Wanted: the lower shell of a camera drone, closing the space under its main board. Datum: floor z 0, nose toward -y, millimetres. 50,000 a year, dry outdoor use.

- The frame's underside, which it closes against, is at z 73 behind y -44, climbs to z 91 at y -52, and stays there forward.
- The board's underside is at z 64.2 and its rear edge at y 24.4. 1.7 mm screws at (±20.3, -45) and (±20.3, 8) pass up through cover and board into the frame.
- A USB-C port is centred at x -9.5, z 66.6 (plug overmould 12.35 x 6.5), and a slot for an 11 mm wide card at x 6.5, z 66.
- A range sensor at (-11, 4) looks straight down.
- A 7 mm push button with a 9 mm flange works at (0, 14).
- A 0.5 mm heat spreader lies at z 59.6, with 1.7 mm screws at (±15, -14) and (0, -35.5). Its heat must get out.
- Leg flanges pass the front rim outside x ±16.6, down to z 87.2. Three 1.1 mm leads cross it near x 0, z 88.

One PC-ABS moulding with 1.2 mm walls forms a tub whose floor lies at z 54.4. Its rim follows the frame's stepped underside.

Four hollow posts reach up to the board, so each long screw clamps cover, board and frame together. The posts stand close to the flanks, where their wells break through as small scallops.

For cooling there are nine 1.5 mm slots in the sloping front and seven 1.6 mm slots in the floor under the heat spreader. Three bosses carry the spreader, and a round guide with a 7.4 mm bore takes the button while its rim stops the flange.

The ports are 13 x 7 and 12 x 2 mm, and a 10 mm hole clears the sensor's view. The ports and the front grille each need a slide. The rim's notches for legs and leads have edges leaning 3°, because the two mould halves shut on each other there.

The part in FreeCAD (millimetres):

```python
"""Belly cover."""

import math
import FreeCAD as App
import Part
from FreeCAD import Vector

WALL = 1.2
DRAFT = 0.6
SHUT_OFF = 3  # the lean of an edge along which one half of a mould shuts on the other
CORNER = 0.6  # radius of inside corners between moulded walls
SMALL, LARGE = 1.7, 2.0  # thread-forming screws
PILOT = {SMALL: 1.35, LARGE: 1.6}
CLEAR = {SMALL: 2.0, LARGE: 2.4}
BOSS = {SMALL: 3.6, LARGE: 4.0}
WELL = {SMALL: 3.7, LARGE: 4.3}
CHIN_Z = 91
FLOOR_Z = 73
SEAM_WIDTH = 0.6
SEAM_DEPTH = 0.2
BULKHEAD = [(-52, CHIN_Z), (-44, FLOOR_Z)]
BELLY_Z, BELLY_BLEND, SCALLOP = 54.4, 5, (3.2, 61)  # width and top of the scallop that each screw well makes in the flank
BELLY = [(BELLY_Z, 21, -56, 23), (58.4, 24.2, -58.5, 26), (CHIN_Z + 2, 26.6, -66, 26.6)]  # z, half width, front, back
CABLE_NOTCH = (9, 85)  # half width, floor: the gimbal's leads enter the belly here
GRILLE_PITCH, GRILLE_SLOTS, GRILLE_WIDTH, GRILLE_Z, GRILLE_PANEL = 4.6, 9, 1.5, (62, 78), (42, 23.5, 3.5, 0.15)
BELLY_SCREWS = [(20.3, -45), (20.3, 8)]
SPREADER_SCREWS = [(-15, -14), (15, -14), (0, -35.5)]
LEG_FLANGE = (4.6, 3.3)
LEGS = {
    "front": dict(at=(0, -66.5), spread=5.5, inner=[(74.8, 0), (56.2, 68), (49.8, 77.8), (49, 87.2)], tongue=16.6),
}
MAIN_BOARD = (22.6, -49, 24.4, 64.2, 0.8)
VIDEO_MODULE = (22, 22, 3)
THERMAL_PAD = 1.1
SPREADER_T = 0.5
SPREADER_Z = MAIN_BOARD[3] - VIDEO_MODULE[2] - THERMAL_PAD - SPREADER_T
BUTTON_AT = (0, 14)
BUTTON_D = 7
RANGER_AT = (-11, 4)
RANGER_WINDOW = 10  # the opening in the belly clears the range sensor's two cones
USB_PORT, CARD_PORT = (-9.5, 1.6, 13, 7), (6.5, 1, 12, 2)  # x, height over the board, width, height: for a USB Type-C plug's overmould of 12.35 x 6.5, and a microSD card


def tan(degrees):
    return math.tan(math.radians(degrees))


def pairs(spots):
    """Each spot and its twin on the right side."""
    return [(side * x, *rest) for x, *rest in spots for side in (1, -1)]


def oblong(x0, x1, y0, y1, radius=0):
    return [(x1, y0, radius), (x1, y1, radius), (x0, y1, radius), (x0, y0, radius)]


def outline(corners, z=0, inset=0):
    """A level wire anticlockwise through corners (x, y, radius), moved inward by inset."""
    points, turns = [Vector(c[0], c[1], z) for c in corners], []
    for k, corner in enumerate(corners):
        into = (points[k] - points[k - 1]).normalize()
        out = (points[(k + 1) % len(points)] - points[k]).normalize()
        bend = math.atan2(into.cross(out).z, into.dot(out))
        inward = Vector(0, 0, 1).cross(into + out).normalize()
        tip = points[k] + inward * (inset / math.cos(bend / 2))
        radius = max(corner[2] - math.copysign(1, bend) * inset, 0.3) if len(corner) > 2 and corner[2] else 0
        reach = radius * abs(math.tan(bend / 2))
        turns.append((tip - into * reach, tip + inward * math.copysign(radius / math.cos(bend / 2) - radius, bend), tip + out * reach))
    edges = []
    for turn, following in zip(turns, turns[1:] + turns[:1]):
        if (turn[2] - turn[0]).Length > 1e-6:
            edges.append(Part.Arc(*turn).toShape())
        edges.append(Part.LineSegment(turn[2], following[0]).toShape())
    return Part.Wire(edges)


def ruled(*wires):
    """A solid through outlines of like corners, with flat sides wherever they can be flat."""
    faces = [Part.Face(wires[0]), Part.Face(wires[-1])]
    for lower, upper in zip(wires, wires[1:]):
        for a, b in zip(lower.Edges, upper.Edges):
            if isinstance(a.Curve, Part.Line):
                a0, a1 = a.valueAt(a.FirstParameter), a.valueAt(a.LastParameter)
                b0, b1 = b.valueAt(b.FirstParameter), b.valueAt(b.LastParameter)
                faces.append(Part.Face(Part.makePolygon([a0, a1, b1, b0, a0])))
            else:
                faces.append(Part.makeRuledSurface(a, b))
    shell = Part.makeShell(faces)
    shell.sewShape()
    if shell.Volume < 0:
        shell.reverse()
    return Part.makeSolid(shell)


def drafted(corners, root, tip, draft=DRAFT):
    """An upright prism, of full size at height root and narrowing toward height tip."""
    return ruled(outline(corners, root), outline(corners, tip, abs(tip - root) * tan(draft)))


def across(corners, x0=-70, x1=70, inset=0):
    """A side view (y, z, radius) drawn across from x0 to x1."""
    face = Part.Face(outline(corners, 0, inset))
    face.Placement = App.Placement(Vector(x0, 0, 0), App.Rotation(Vector(1, 1, 1), 120))
    return face.extrude(Vector(x1 - x0, 0, 0))


def along(corners, y0, y1):
    """A front view (x, z, radius) drawn along from y0 to y1."""
    face = Part.Face(outline(corners))
    face.Placement = App.Placement(Vector(0, y0, 0), App.Rotation(Vector(1, 0, 0), 90))
    return face.extrude(Vector(0, y1 - y0, 0))


def pins(spots, d, tip, root, draft=DRAFT):
    """Upright round bosses or core pins: d across at height tip, growing toward height root."""
    length, way = abs(tip - root), Vector(0, 0, math.copysign(1, root - tip))
    places = [Vector(spot[0], spot[1], tip) for spot in spots]
    return [Part.makeCone(d / 2, d / 2 + length * tan(draft), length, at, way) if draft else Part.makeCylinder(d / 2, length, at, way) for at in places]


def holes(spots, d, z0, z1):
    return pins(spots, d, z0, z1, 0)


def pilots(spots, screw, mouth, floor):
    """Cored holes for thread-forming screws."""
    return pins(spots, PILOT[screw] - abs(mouth - floor) * tan(DRAFT), floor, mouth)


def twins(*solids):
    """The solids and their mirror images on the right side."""
    return [*solids, *(solid.mirror(Vector(0, 0, 0), Vector(1, 0, 0)) for solid in solids)]


def rounded(solid, end, radius=CORNER):
    """The solid with the rim of its lowest (0) or highest (-1) face rounded; cut from a piece, it leaves round inside corners."""
    return solid.makeFillet(radius, sorted(solid.Faces, key=lambda f: f.CenterOfMass.z)[end].Edges)


def posts(spots, d, tip, floor, radius=CORNER):
    """Upright round bosses, d across at height tip, that blend into the wall at height floor."""
    root, sunk = d / 2 + abs(tip - floor) * tan(DRAFT), floor + math.copysign(0.3, floor - tip)
    post = turned([(0, tip), (d / 2, tip), (root, floor, radius), (root + radius + 0.05, floor), (root + radius + 0.05, sunk), (0, sunk)])
    return [post.translated(Vector(x, y, 0)) for x, y in spots]


def turned(profile):
    """The solid that a profile of (radius, height) sweeps about z."""
    face = Part.Face(outline(profile))
    face.Placement = App.Placement(Vector(0, 0, 0), App.Rotation(Vector(1, 0, 0), 90))
    return face.revolve(Vector(0, 0, 0), Vector(0, 0, 1), 360)


def belly(inset=0):
    levels = [(z + inset * (1, 0.4, 1)[k], half, front, back, inset * (0.4, 1, 1)[k]) for k, (z, half, front, back) in enumerate(BELLY)]
    tub, chine = ruled(*(outline(oblong(-half, half, front, back, 3), z, way) for z, half, front, back, way in levels)), levels[1][0]
    return tub if inset else tub.makeFillet(BELLY_BLEND, [e for e in tub.Edges if abs(e.CenterOfMass.z - chine) < 0.1])


def scallops(grow=0):
    width, top = SCALLOP
    half, foot = width / 2, width / 2 + (top - BELLY_Z + 3) * tan(2)
    return twins(*(across([(y - foot, BELLY_Z - 3), (y + foot, BELLY_Z - 3), (y + half, top, half - 0.1), (y - half, top, half - 0.1)], x, 30, -grow) for x, y in BELLY_SCREWS))


def over_belly():
    """The frame's underside, which the belly cover's rim follows."""
    return across([(-80, CHIN_Z), (*BULKHEAD[0], CORNER), BULKHEAD[1], (40, FLOOR_Z), (40, 110), (-80, 110)])


def grille_plane():
    """x across, y up the belly's front face, z out of it."""
    (z0, _, y0, _), (z1, _, y1, _) = BELLY[1:]
    middle = sum(GRILLE_Z) / 2 + 0.8
    lean = math.degrees(math.atan2(z1 - z0, y1 - y0))
    return App.Placement(Vector(0, y0 + (y1 - y0) * (middle - z0) / (z1 - z0), middle), App.Rotation(Vector(1, 0, 0), lean))


def grille_panel(depth, inset=0):
    width, height, radius = GRILLE_PANEL[:3]
    panel = Part.Face(outline(oblong(-width / 2, width / 2, -height / 2, height / 2, radius), 0, inset)).extrude(Vector(0, 0, -depth))
    panel.Placement = grille_plane()
    return panel


def grille_slots():
    middles = [(k - GRILLE_SLOTS // 2) * GRILLE_PITCH for k in range(GRILLE_SLOTS)]
    return [along(oblong(x - GRILLE_WIDTH / 2, x + GRILLE_WIDTH / 2, *GRILLE_Z, 0.6), -70, BELLY[1][2] + 1.5) for x in middles]


def rim_notches():
    """For the flanges of the front legs, and for the gimbal's leads."""
    leg, (half, floor) = LEGS["front"], CABLE_NOTCH
    legs = twins(drafted(oblong(leg["tongue"] - 0.6, 40, -80, leg["at"][1] + leg["spread"] + LEG_FLANGE[1] + 0.4), leg["inner"][-1][1] - 2.4, 100, draft=-SHUT_OFF))
    return legs + [drafted(oblong(-half, half, -80, BELLY[1][2]), floor, 100, draft=-SHUT_OFF)]


def ports(y0=BELLY[1][3] - 2.5, y1=BELLY[1][3] + 3):
    top = sum(MAIN_BOARD[3:])
    return [along(oblong(x - w / 2, x + w / 2, top + z - h / 2, top + z + h / 2, 0.8), y0, y1) for x, z, w, h in (USB_PORT, CARD_PORT)]


BUTTON_SEAT = BELLY_Z + WALL + 1.4

floor, seat = BELLY_Z + WALL, MAIN_BOARD[3]
cover = belly()
cover = cover.fuse(twins(drafted(oblong(16.5, 20, -41, -32, 1), BELLY_Z + 0.5, BELLY_Z - 1.8, draft=8)))  # skids
cover = cover.cut([rounded(belly(WALL), 0), over_belly()])
cover = cover.cut(rim_notches())
cover = cover.cut(grille_panel(GRILLE_PANEL[3]))
seam_depth = GRILLE_PANEL[3] + SEAM_DEPTH
cover = cover.cut(grille_panel(seam_depth).cut(grille_panel(seam_depth, SEAM_WIDTH)))
cover = cover.cut(grille_slots())

# Wells, bosses, button guide and openings
inside = belly(WALL / 2)
bosses = [pin.common(inside) for pin in pins(pairs(BELLY_SCREWS), WELL[SMALL] + 2.1, seat, BELLY_Z) + scallops(1)]
bosses += posts(SPREADER_SCREWS, BOSS[SMALL], SPREADER_Z, floor) + posts([BUTTON_AT], BUTTON_D + 2.4, BUTTON_SEAT, floor)
cover = cover.fuse(bosses)
cuts = pins(pairs(BELLY_SCREWS), WELL[SMALL], seat - WALL, BELLY_Z - 3) + holes(pairs(BELLY_SCREWS), CLEAR[SMALL], seat - 2, seat + 1)
cuts += pilots(SPREADER_SCREWS, SMALL, SPREADER_Z, BELLY_Z + 1.1) + holes([BUTTON_AT], BUTTON_D + 0.4, BELLY_Z - 1, floor + 2)
cuts += holes([RANGER_AT], RANGER_WINDOW, BELLY_Z - 1, floor + 1) + ports() + scallops()
cuts += [drafted(oblong(x - 0.8, x + 0.8, -30, -12, 0.7), BELLY_Z - 1, floor + 1) for x in range(-12, 13, 4)]
cover = cover.cut(cuts)

result = cover.removeSplitter()
Part.show(result)
```
